In a gas-inflated float, a spring drives a striker, which pushes a piercing pin through a cartridge's seal. Design the striker.

Let z = 0 be the pin's rear face after firing, with z pointing back toward the spring. The pin is 5.9 mm across there. The housing's bore is 14 mm, from z = 0 to 28.5. There a plug closes it, 14.5 mm long, with a 5.1 mm hole right through. The spring, 13.6 mm outside and 8.6 mm inside, sits between striker and plug, and needs 26 mm of length after firing. It pushes 410 N cocked and 250 N fired.

The stroke is 3.5 mm. While cocked, perhaps for a year, a lever's nose, 2.5 mm wide, holds the outermost 1 mm of the striker's front face. The striker should hardly move back beyond that point. Damp sea air can reach it. It fires once per cartridge. Quantity: 10,000 a year.

The hard spot is the lever's catch: 410 N on about 2.4 mm² of rim is 170 MPa, held for months on a sharp edge. So the striker is of stainless 420, hardened to 48 HRC. Salt air can still make this steel rust in spots and pit, so it is passivated after hardening, and greased at assembly and with each new cartridge. All its surfaces are round, so it is turned from bar.

The flange is 13.86 mm across, a close slide in the bore. It is 2.5 mm thick, which leaves the spring its 26 mm. Behind it a 6.5 mm rod passes inside the spring. The rod's shoulder meets the plug after 3.7 mm, 0.2 mm more than the stroke, so the lever can drop in but the striker goes no further.

The catch pulls off centre and tilts the striker. A 4.96 mm tail in the plug's hole holds it square. It touches the hole at its tip, 35 mm behind the flange, with 410 × 6.4/35 = 75 N. That bends the rod with 75 × 33/27 mm³ = 92 MPa, well within the hardened steel.

The part in FreeCAD (millimetres):

```python
"""Striker. The lever's nose catches the rim of its flange; its tail runs in the plug.

z points back as in the brief, but starts 22 mm further forward: the front face, at the brief's z = 0 after firing, lies at z = 22 here.
"""

import FreeCAD as App
import Part
from FreeCAD import Vector

CHAMBER_TO = 22
SPRING_BORE = 14
PLUG_FROM = 50.5
STROKE = 3.5
FLANGE_T = 2.5
TAIL_D = 5
TAIL_END = 58.5

FLANGE_R, COCKED, GUIDE_D = SPRING_BORE / 2 - 0.07, STROKE + 0.2, 6.5

flange = Part.makeCylinder(FLANGE_R, FLANGE_T, Vector(0, 0, CHAMBER_TO))
guide = Part.makeCylinder(GUIDE_D / 2, PLUG_FROM - COCKED - CHAMBER_TO - FLANGE_T, Vector(0, 0, CHAMBER_TO + FLANGE_T))
tail = Part.makeCylinder(TAIL_D / 2 - 0.02, TAIL_END - 0.6 - PLUG_FROM + COCKED, Vector(0, 0, PLUG_FROM - COCKED))
tip = Part.makeCone(TAIL_D / 2 - 0.02, TAIL_D / 2 - 0.6, 0.6, Vector(0, 0, TAIL_END - 0.6))

striker = flange.multiFuse([guide, tail, tip]).removeSplitter()

result = striker
Part.show(result)
```
